At each corner of a robot's open scanner bay, a 25 mm metal post and the leads beside it need a cover that closes neatly against the plastic covers below and above; 800 are needed a year, and the posts carry all load. With the post's axis at the lower cover's surface as datum, that surface rises inward along the corner's diagonal at about 8 degrees, and the upper one starts about 203 mm higher and falls inward at about 7 degrees; both are symmetrical about the diagonal and have an 18 mm hole 32 mm inward, for cables or a 16 mm hose. The scanner, which must lose little of its view, stands 385 mm inward and 57 mm beside the diagonal.

Since both covers are symmetrical about the corner's diagonal, a part that lies along it fits all four corners. That makes 800 equal pieces a year, enough for an injection mould, in ABS like the covers it is bonded to.

The plan is a blade: about 37 mm wide round the post, narrowing to 13 mm over 89 mm inward. Post and hose stand one behind the other, so the scanner loses only about 6 degrees to each blade.

The wall is 2.5 mm. Inside and outside taper by 0.55 degrees toward the top, so that the core draws out of a part 200 mm tall. At the narrow end there is still about 1.5 mm round the post, and room for the hose.

Both ends follow the covers' curved surfaces, less 0.1 mm for glue, so no screw or flange shows.

The model, in build123d:

```python
"""Bay support. About its post, with z = 0 at the rim of the lower cover (the tray), 49 below that cover's surface at the post's axis; both ends follow the covers that it is bonded to."""

import functools
import math
from build123d import *

SIN, COS, TAN = (lambda a: math.sin(math.radians(a))), (lambda a: math.cos(math.radians(a))), (lambda a: math.tan(math.radians(a)))


def corners(x, y, x0=0, y0=0):
    """Four places, mirrored about (x0, y0)."""
    return [(x0 + i * x, y0 + k * y) for i in (1, -1) for k in (-1, 1)]


WALL = 3  # formed covers
SEAM = 0.3  # between the rims of two covers
BOND = 0.1  # glue line
PLATE_T = 4  # chassis, top plate, deck plate, floor plate and column lid
WIDTH, LENGTH, CORNER = 540, 700, 75
CREASE_R = 30  # corners of the flat middle of tray and deck
CASTOR_H = 125
CHASSIS_TOP = CASTOR_H + PLATE_T
CHASSIS_POST_L = 200
TOP_PLATE_Z = CHASSIS_TOP + CHASSIS_POST_L
TOP_PLATE_TOP = TOP_PLATE_Z + PLATE_T  # the electronics stand here
COVER_STANDOFF_L = 60
SHELL_RIM_Z = 330.5
BASE_SEAM = 1.5  # shell and tray each hang on standoffs, so their seam takes the scatter of both
TRAY_Z, TRAY_TOP = SHELL_RIM_Z + BASE_SEAM, TOP_PLATE_TOP + COVER_STANDOFF_L + WALL
DECK_PLATE_Z = 621
STRIP_H = 10
STRIP_Z = DECK_PLATE_Z + PLATE_T / 2
PAN_RIM_Z = STRIP_Z - STRIP_H / 2 - SEAM
PAN_Z = DECK_PLATE_Z - COVER_STANDOFF_L - WALL


def ring_row(z, inset, edge=0):
    return (z, WIDTH / 2 - inset, LENGTH / 2 - inset, max(CORNER - inset, CREASE_R), 0, edge)


TRAY_DRAFT = 2.5
TRAY_ROWS = (ring_row(0, 0), ring_row(46, 46 * TAN(TRAY_DRAFT), 10), ring_row(TRAY_TOP - TRAY_Z, 100, 60))
PAN_ROWS = (ring_row(0, 0), ring_row(31, 31 * TAN(TRAY_DRAFT), 8), ring_row(PAN_RIM_Z - PAN_Z, 180, 60))
BAY_POSTS = corners(232, 312)
SUPPORT_R, SUPPORT_TIP_R, SUPPORT_L, SUPPORT_WALL = 19, 7, 89, 2.5  # at the rim of the tray
SUPPORT_H, SUPPORT_DRAFT = PAN_RIM_Z - TRAY_Z - 10, 0.55


def rounded_plan(a, b, corner, grown=0):
    with BuildSketch() as plan:
        RectangleRounded(2 * (a + grown), 2 * (b + grown), corner + grown)
    return plan.sketch


def inset_rows(rows, wall, past):
    """The rows of the face that lies wall further in, and runs past the rim."""
    line = [((a + b) / 2, z) for z, a, b, *_ in rows] + [(0, rows[-1][0])]
    ways = [Vector(q[0] - p[0], q[1] - p[1]).normalized() for p, q in zip(line, line[1:])]
    inward = [Vector(-w.Y, w.X) for w in ways]
    shifts = [Vector(-wall / ways[0].Y - past * ways[0].X / ways[0].Y, -past)] + [(p + q) * (wall / (1 + p.dot(q))) for p, q in zip(inward, inward[1:])]
    return [(z + s.Y, a, b, corner, s.X, y, edge and edge - wall) for (z, a, b, corner, y, edge), s in zip(rows, shifts)]


@functools.cache
def tub(rows, plan=rounded_plan, wall=0, past=0):
    """The solid of a formed cover, rim on z = 0 and closed end up; with wall, the room inside it."""
    rows = inset_rows(rows, wall, past)
    plans = [Pos(0, y, z) * plan(a, b, corner, grown) for z, a, b, corner, grown, y, _ in rows]
    with BuildPart() as body:
        loft(plans, ruled=True)
        for z, *_, edge in rows[1:]:
            fillet([e for e in body.edges() if abs(e.bounding_box().min.Z - z) + abs(e.bounding_box().max.Z - z) < 0.01], edge)
    return body.part


def upside_down(z, y=0):
    return Pos(0, y, z) * Rot(0, 180, 0)


TRAY_AT = Pos(0, 0, TRAY_Z)
PAN_AT = upside_down(PAN_RIM_Z)


def blade_plan(inset):
    """A wedge that points along -x, inward on the corner's diagonal."""
    big, small = SUPPORT_R - inset, SUPPORT_TIP_R - inset
    flank = math.degrees(math.acos((SUPPORT_TIP_R - SUPPORT_R) / SUPPORT_L))
    with BuildSketch() as plan:
        Circle(big)
        with Locations((-SUPPORT_L, 0)):
            Circle(small)
        Polygon(*[(x + r * COS(flank), side * r * SIN(flank)) for x, r, side in ((0, big, 1), (-SUPPORT_L, small, 1), (-SUPPORT_L, small, -1), (0, big, -1))], align=None)
    return plan.sketch


SUPPORTS = [Pos(x, y, TRAY_Z) * Rot(0, 0, math.degrees(math.atan2(math.copysign(1, y), math.copysign(1, x)))) for x, y in BAY_POSTS]


def blade(inset):
    with BuildPart() as body:
        loft([Pos(0, 0, z) * blade_plan(inset + z * TAN(SUPPORT_DRAFT)) for z in (0, SUPPORT_H)], ruled=True)
    return body.part


def support_ends():
    """Tray and deck pan (the lower and upper cover) as solids about a post, each moved toward the support by the glue line."""
    here = SUPPORTS[1].inverse()
    return here * Pos(0, 0, BOND) * TRAY_AT * tub(TRAY_ROWS, past=2), here * Pos(0, 0, -BOND) * PAN_AT * tub(PAN_ROWS)


with BuildPart() as support:
    add(blade(0))
    add([blade(SUPPORT_WALL), *support_ends()], mode=Mode.SUBTRACT)

result = support.part
```
